Gear for a servo motor, 300 a year. It drives the first stage of a robot's base axis.

Measure from the motor's mounting face. The shaft is 22 mm in diameter, with a shoulder at 9 mm and its end at 34 mm. It has a 6 mm key and an M6 thread in the end. The mating gear is a spur gear of module 2 with 76 teeth and a 20° pressure angle, 100 mm away, and its teeth lie between 20 and 34 mm. It is hardened, its tooth gaps are 0.1 mm wider than nominal, and it turns the input of a 32.54:1 reducer.

The torque is 12 N m at peak and reverses constantly, at up to 2,900 rpm, in grease. The gear goes down with the motor into a 56 mm bore that is 48 mm deep. Keep 10 mm at the bottom for a washer and a screw head. Play in the mesh shows at the welding torch, so keep it small.

With 76 teeth at 100 mm, the pinion must have 24. Its tip circle is 52 mm, which leaves 2 mm all round in the bore.

I make the teeth 18 mm wide, from 18 to 36 mm below the motor's face, so they overlap the mate by 2 mm at each end and small errors in height don't matter. A 36 mm hub fills the 9 mm up to the shaft's shoulder. The whole pinion is 27 mm long and stands 2 mm past the shaft's end, so the end screw and its washer clamp it against the shoulder.

The tooth force is 12 / 0.024 = 500 N, which is light. Wear from reversing is the concern, so I choose 16MnCr5, case hardened to 60 HRC. It is turned, broached for the key and hobbed before hardening, and the bore is ground afterwards. Each tooth gap is 0.1 mm wider than nominal, for running play. With the mate's 0.1 mm that makes 0.2 mm in the mesh. Behind the reducer it is 0.2 / 76 / 32.54 = 0.00008 rad, or 0.08 mm at the torch for each metre of reach.

The part in CadQuery (millimetres):

```python
"""Pinion. z = 0 is the hub's end, which lies on the shaft's shoulder, 9 mm from the motor's face; +z points away from the motor."""

import math
import cadquery as cq

# The servo's shaft
SHAFT = 22
SHOULDER = 9
SHAFT_END = 34
KEY = 6
KEYWAY_TO = 13.8

MODULE = 2
PINION_TEETH = 24
BACKLASH = 0.1
PINION_FACE = 18
PINION_HUB_D = 36
PINION_L = SHAFT_END + 2 - SHOULDER


def polar(r, angle):
    return r * math.cos(math.radians(angle)), r * math.sin(math.radians(angle))


def spur_outline(plane, teeth):
    """Involute teeth of 20 degrees, with a gap on +x."""
    pitch, angle = MODULE * teeth / 2, math.radians(20)
    base, root, tip = pitch * math.cos(angle), pitch - 1.25 * MODULE, pitch + MODULE
    involute = lambda r: math.tan(math.acos(base / r)) - math.acos(base / r)
    half_gap = lambda r: math.degrees((math.pi * MODULE / 2 + BACKLASH) / (2 * pitch) - involute(pitch) + involute(r))
    start = max(base + 0.1, root + 0.4 * MODULE)
    floor = half_gap(start) - math.degrees(0.42 * MODULE / root)
    flank = [
        (root, floor),
        (root + 0.14 * MODULE, half_gap(start) - math.degrees(0.13 * MODULE / root)),
        *[(r, half_gap(r)) for r in (start + (tip - start) * k / 4 for k in range(5))],
    ]
    sketch = plane.moveTo(*polar(root, -floor))
    for a in (360 * k / teeth for k in range(teeth)):
        b = a + 360 / teeth
        sketch = (
            sketch
            .threePointArc(polar(root, a), polar(root, a + floor))
            .spline([polar(r, a + t) for r, t in flank[1:]], includeCurrent=True)
            .threePointArc(polar(tip, (a + b) / 2), polar(tip, b - flank[-1][1]))
            .spline([polar(r, b - t) for r, t in flank[-2::-1]], includeCurrent=True)
        )
    return sketch.close()


hub_l = PINION_L - PINION_FACE
gear = spur_outline(cq.Workplane("XY", origin=(0, 0, hub_l)), PINION_TEETH).extrude(PINION_FACE)

# Hub and teeth, with a chamfer in the corner between them
part = (
    cq.Workplane("XY")
    .circle(PINION_HUB_D / 2)
    .extrude(hub_l)
    .union(gear)
    .edges(cq.selectors.NearestToPointSelector((0, 0, hub_l)))
    .chamfer(1)
)

# Bore, chamfered at both ends
part = part.faces("<Z").workplane(origin=(0, 0, 0)).hole(SHAFT)
part = part.faces("<Z").edges().chamfer(0.5)
part = part.faces(">Z").edges("%CIRCLE").edges(cq.selectors.RadiusNthSelector(0)).chamfer(0.5)

keyway = cq.Workplane("XY").box(KEYWAY_TO, KEY, PINION_L, centered=(False, True, False))

result = part.cut(keyway)
```
